Two of these go into each small tracked vehicle, 100 a year in all. Each holds the bearings of one drive sprocket's shaft at the end of a frame arm. Distances are along the shaft from the arm's middle plane.

- The arm is a steel tube, 20 mm square with a 1 mm wall. Its end is cut to fit round this part and welded.
- Two flanged ball bearings, 8 x 16 x 5 mm with flanges 18 x 1.1 mm, go in from the two ends. Static rating about 590 N.
- The sprocket's teeth are 35 mm outboard and pull with up to 102 N. Its inner face turns at 17.5 mm.
- Inboard, a drive joint's hub begins at 13.1 mm, and a 1 mm shim lies between it and the bearing.
- Mud and damp.

The sprocket hangs outside both bearings, so their spacing sets the load. A boss 22 mm long puts their middles 19.2 mm apart, and the outer one carries 102 x 44.6 / 19.2 = 237 N, well inside 590 N. With its flange the bearing ends at 12.1 mm. That clears the sprocket by 5.4 mm and leaves room for the shim inboard.

The boss stands 1 mm out of the tube on each side, which keeps the bearing flanges off the weld. Its outside of 19 mm gives the 18 mm flanges a full seat and leaves a 1.5 mm wall round the 16 mm bore.

It is turned from S235, which welds to the arm. Welding pulls so thin a ring out of round, so the bore is reamed to size afterwards, in one pass for both bearings. A bore turned to the finished 16 mm would leave the reamer nothing to cut, so it is turned to 15.7 mm, as the model shows. The outer edges are broken by 0.3 mm and the bore's by 0.45 mm, of which the reamer leaves 0.3 mm to lead the bearings in.

Bare S235 rusts in mud and damp, so the boss is painted with the arm after reaming. The bore and the end faces are masked, to keep paint off the bearings' seats, and these are greased when the bearings go in.

The model, in CadQuery:

```python
"""Bearing boss, as turned: it is then welded to the arm, reamed to the bearings' size and painted."""

import cadquery as cq

LEAD_IN = 0.3
BOSS_D, BOSS_L = 19, 22
REAM_STOCK = 0.3  # on the bore's diameter, cut out after welding
SHAFT_BEARING = (8, 16, 5, 10.6, 14)


def ring(bore, outside, start, end, edge=LEAD_IN, stock=0):
    """A sleeve with broken edges, which keep their size in the bore when the stock is reamed out."""
    turned, lead = bore - stock, edge + stock / 2
    return (
        cq.Workplane("XY", origin=(0, 0, start))
        .circle(outside / 2)
        .circle(turned / 2)
        .extrude(end - start)
        .faces("|Z")
        .edges(cq.selectors.RadiusNthSelector(0))
        .chamfer(lead)
        .faces("|Z")
        .edges(cq.selectors.RadiusNthSelector(-1))
        .chamfer(edge)
    )


result = ring(SHAFT_BEARING[1], BOSS_D, -BOSS_L / 2, BOSS_L / 2, stock=REAM_STOCK)
```
